Tools bolt to this last piece of a robot arm, which also houses a small round circuit board. Taking the last joint's face as zero, that joint brings a flange 89 mm across with a 68 mm spigot, 3 mm long, and eight M3 screws on a 76 mm circle; the tool face lies 30.7 mm further out and must follow ISO 9409-1-50-4-M6 (63 mm spigot, 31.5 mm recess, four M6 on 50 mm, one 6 mm pin hole); an M8 panel plug enters from the side 11 mm below zero, in line with the pin hole. The board is 65 mm across and has two M3 screws 56 mm apart, its wires arrive through the middle of the joint, the joint can load the piece with 56 N m, oil mist and dust are about, and 2,500 a year are needed.

Nearly everything here is round and the tool face needs close fits, so I turn it from 6061-T6 bar, then drill and tap it from three sides.

The body is 90 mm across. From the joint side a 68 mm bore takes the spigot and runs on 15.5 mm deep to a ledge for the board. Below the board a 48 mm well goes down to 18 mm. That leaves a floor of 6.7 mm behind the recess, and the M6 threads, 8 mm deep, stay blind so no dirt gets in through them. A 6 mm hole in the middle is closed with a plug.

The joint's 56 N m twists the piece about its axis, and friction between the clamped faces must hold that. At a friction of 0.15 each M3 screw has to clamp with 56/(8 × 0.038 × 0.15), about 1.2 kN, and each M6 with 56/(4 × 0.025 × 0.15), about 3.7 kN; tightened screws of class 8.8 give about 2 kN and 9 kN. Should the same 56 N m tilt the piece instead, the most loaded M3 screw takes 4 × 56/(8 × 0.076), about 370 N, and the most loaded M6 about 1.1 kN. The panel plug has a flat seat sunk into the round side, so its seal lies flat. A shallow groove and an M3 hole above the plug complete the outside.

CAD program (CadQuery, mm):

```python
"""Tool flange. Its face is ISO 9409-1-50-4-M6."""

import cadquery as cq
from math import radians, tan

TOOL_FACE = 92.2
PITCH = {2: 0.4, 3: 0.5, 4: 0.7, 5: 0.8, 6: 1, 8: 1.25, 16: 1.5}
WASHER = {3: (6, 0.5), 4: (8, 0.8), 6: (11, 1.6)}  # ISO 10673 type S
LEAD_IN = 0.4

# The wrist port
PORT_CIRCLE = 38  # radius of the screw circle
PORT_COUNT = 8
PORT_SCREW = 3
PORT_SCREW_LENGTH = 10
PORT_PILOT = 34  # radius that centres the flange
PORT_RIM = 3  # thickness of the flange
PORT_OUT = 61.5  # to the output face

FLANGE_R, FLANGE_LENGTH, ISO_CIRCLE, ISO_SPIGOT, ISO_RECESS, ISO_DEPTH, ISO_PIN, ISO_THREAD = 45, TOOL_FACE - PORT_OUT, 25, 63, 31.5, 6, 6, 8
TOOL_LEDGE = 15.5
TOOL_FLOOR = 18
TOOL_WELL_R = 24
TOOL_BOARD_CIRCLE = 28
SOCKET_Z = -11
SOCKET_ANGLE = 0
SOCKET_THREAD = 8
SOCKET_SEAT = 9.5
BLANK_HOLE = 6
SEAM_Z, SEAM_WIDTH, SEAM_DEPTH, FLANGE_SCREW_Z = -7.5, 0.5, 0.3, -3.2


def tapped(d, depth):
    """A blind thread down from z = 0, drilled two pitches deeper."""
    core, floor = (d - PITCH[d]) / 2, depth + 2 * PITCH[d]
    return (
        cq.Workplane("XZ")
        .polyline([(0, 0), (0, -floor - core * tan(radians(20))), (core, -floor), (core, -depth), (d / 2, -depth), (d / 2, 0)])
        .close()
        .revolve(360, (0, 0, 0), (0, 1, 0))
        .val()
    )


def threads(places, d, depth):
    """The same thread at every place of a workplane."""
    thread = tapped(d, depth)
    return places.eachpoint(lambda loc: thread.moved(loc), True)


port_thread = round(PORT_SCREW_LENGTH - PORT_RIM - WASHER[PORT_SCREW][1] + 1.6 * PITCH[PORT_SCREW], 1)
face = -FLANGE_LENGTH
shoulder = face + ISO_DEPTH

flange = (
    cq.Workplane("XZ")
    .polyline([
        (0, shoulder),
        (ISO_RECESS / 2, shoulder),
        (ISO_RECESS / 2, face + LEAD_IN), (ISO_RECESS / 2 + LEAD_IN, face),
        (ISO_SPIGOT / 2 - 0.6, face), (ISO_SPIGOT / 2, face + 0.6),
        (ISO_SPIGOT / 2, shoulder),
        (FLANGE_R - 2, shoulder), (FLANGE_R, shoulder + 2),
        (FLANGE_R, -LEAD_IN), (FLANGE_R - LEAD_IN, 0),
        (PORT_PILOT + LEAD_IN, 0), (PORT_PILOT, -LEAD_IN),
        (PORT_PILOT, -TOOL_LEDGE),
        (TOOL_WELL_R, -TOOL_LEDGE),
        (TOOL_WELL_R, -TOOL_FLOOR),
        (0, -TOOL_FLOOR),
    ])
    .close()
    .revolve(360, (0, 0, 0), (0, 1, 0))
)

seam = (
    cq.Workplane("XY", origin=(0, 0, SEAM_Z - SEAM_WIDTH))
    .circle(FLANGE_R)
    .circle(FLANGE_R - SEAM_DEPTH)
    .extrude(SEAM_WIDTH)
)
flange = flange.cut(seam)

port_places = cq.Workplane("XY").polarArray(PORT_CIRCLE, 180 / PORT_COUNT, 360, PORT_COUNT)
flange = flange.cut(threads(port_places, PORT_SCREW, port_thread))

board_places = cq.Workplane("XY", origin=(0, 0, -TOOL_LEDGE)).pushPoints([(0, TOOL_BOARD_CIRCLE), (0, -TOOL_BOARD_CIRCLE)])
flange = flange.cut(threads(board_places, 3, 5.5))

iso_places = cq.Workplane(cq.Plane((0, 0, face), (1, 0, 0), (0, 0, -1))).polarArray(ISO_CIRCLE, 45, 360, 4)
flange = flange.cut(threads(iso_places, 6, ISO_THREAD))

pin = cq.Workplane("XY", origin=(ISO_CIRCLE, 0, face))
flange = (
    flange
    .cut(pin.circle(ISO_PIN / 2).extrude(ISO_DEPTH + 0.5))
    .cut(pin.circle(ISO_PIN / 2 - 0.1).extrude(ISO_DEPTH + 1.5))
    .cut(cq.Workplane("XY").circle(BLANK_HOLE / 2).extrude(face))
)

socket_plane = cq.Workplane("YZ", origin=(FLANGE_R - 1, 0, SOCKET_Z))
socket = (
    socket_plane.circle(SOCKET_SEAT / 2).extrude(2)
    .union(socket_plane.circle(SOCKET_THREAD / 2).extrude(PORT_PILOT - FLANGE_R))
    .rotate((0, 0, 0), (0, 0, 1), SOCKET_ANGLE)
)
flange = flange.cut(socket)

screw_plane = cq.Workplane("YZ", origin=(FLANGE_R - 0.5, 0, FLANGE_SCREW_Z))
flange_screw = (
    screw_plane.circle(3).extrude(2)
    .union(cq.Workplane(obj=tapped(3, 5).moved(screw_plane.plane.location)))
    .rotate((0, 0, 0), (0, 0, 1), SOCKET_ANGLE)
)
flange = flange.cut(flange_screw)

result = flange
```
